In the header over a wet bench, a shelf carries a 10 kg monitor above a thin floor that spans the bench's whole width. Two legs hold the shelf up, and must also help the floor not to sag.

Datum: x = 0 at the middle, y measured forward from the header's rear wall, z = 0 on the floor.
- The shelf's underside is at z = 41; it reaches from x = -192 to 192 and forward to y = 425.
- A lamp's pane lies on the floor, with its rear edge at y = 330.
- Behind the rear wall, stiffening ribs stand at x = ±(180 to 192).
- The monitor stands between y = 50 and 420.
- Floor, shelf and wall are white PP, 12 mm thick.
- Dry room air; 80 a year.

A post at each corner would hold the monitor, but would do nothing for the floor. I use an upright strip instead, 325 × 41 × 12 mm, welded along its whole length to floor and shelf and at its end to the wall. Floor, leg and shelf then work as one beam 65 mm deep, in line with the rib behind the wall.

The front end stops 5 mm behind the lamp's pane, so the pane can be taken out forward. The shelf runs on for another 100 mm beyond it. The leg's outer face is flush with the shelf's edge, where the weld is easy to reach.

PP of the same thickness as its neighbours makes even welds. It is a plain routed rectangle that serves on both sides.

CAD program (OpenSCAD, mm):

```openscad
// Shelf leg.

$fn = 96;

T = 12;  // white PP sheet
HOOD_Y = 850;
HEAD_Z = 1557;  // underside of the header's floor, from the ground
SHELF = [[-192, 192], [425, HOOD_Y], [1610, 1610 + T]];
SHELF_LEG = [[SHELF[0][1] - T, SHELF[0][1]], [525, HOOD_Y], [HEAD_Z + T, SHELF[2][0]]];

function size(ends) = ends[1] - ends[0];

// The board lies flat, its corner at the origin.
cube([size(SHELF_LEG[1]), size(SHELF_LEG[2]), size(SHELF_LEG[0])]);
```
